Two arms of a robot's running gear rock together, and this short link joins them. It turns on two parallel pins, one 27 mm above the other, each a shoulder screw 8 mm in diameter with a shoulder 10 mm long. A dry flanged bush runs on each pin; it is 10 mm outside and 7.5 mm long, with a flange 15 mm across and 1 mm thick, both flanges on the same face. The link carries up to 600 N along its length, swings a few degrees at every floor joint, and must float about 0.5 mm each way along the pins, because the arms never line up exactly. It works near the floor, where mopping leaves damp. 6,000 are needed a year.

The pins' shoulders set the thickness. A 10 mm shoulder less the 1 mm flange and 1 mm of float leaves 8 mm, and plate of 7.94 mm gives that without machining the faces. The bush's 6.5 mm body also fits wholly inside it.

The outline is a plain slot shape, 18 mm wide, laser cut from S235. It backs the whole 15 mm flange and leaves 4 mm of steel beside each bore. At 600 N that section sees 600/(8 × 7.94) = 9 MPa, so the bushes set the size and not the strength.

A laser-cut hole is too rough for a pressed bush, so both 10 mm bores are drilled and reamed in one jig, which also holds their 27 mm spacing. A 1 mm countersink on the flange side clears the bend between the bush's body and flange. Zinc plating keeps off rust, with the bores masked to keep their fit.

The model, in FreeCAD:

```python
"""Shackle."""

import FreeCAD as App
import Part
from FreeCAD import Vector

SIGNS = (1, -1)
SHACKLE_Z = (87, 60)
SHACKLE_W = 18
SHACKLE_T = 7.94
SHACKLE_BUSH = (8.04, 7.5, 15, 1)
SHACKLE_BORE = 10

length = SHACKLE_Z[0] - SHACKLE_Z[1]
x, r = length / 2, SHACKLE_W / 2
outline = Part.Wire([
    Part.LineSegment(Vector(-x, -r, 0), Vector(x, -r, 0)).toShape(),
    Part.Arc(Vector(x, -r, 0), Vector(x + r, 0, 0), Vector(x, r, 0)).toShape(),
    Part.LineSegment(Vector(x, r, 0), Vector(-x, r, 0)).toShape(),
    Part.Arc(Vector(-x, r, 0), Vector(-x - r, 0, 0), Vector(-x, -r, 0)).toShape(),
])
shackle = Part.Face(outline).extrude(Vector(0, 0, -SHACKLE_T))
for s in SIGNS:  # H7, with room for the bend of the bushes' flanges
    bore = Part.makeCylinder(SHACKLE_BORE / 2, SHACKLE_T, Vector(s * length / 2, 0, -SHACKLE_T))
    countersink = Part.makeCone(SHACKLE_BORE / 2, SHACKLE_BORE / 2 + SHACKLE_BUSH[3], SHACKLE_BUSH[3],
                                Vector(s * length / 2, 0, -SHACKLE_BUSH[3]))
    shackle = shackle.cut(bore).cut(countersink)

result = shackle
Part.show(result)
```
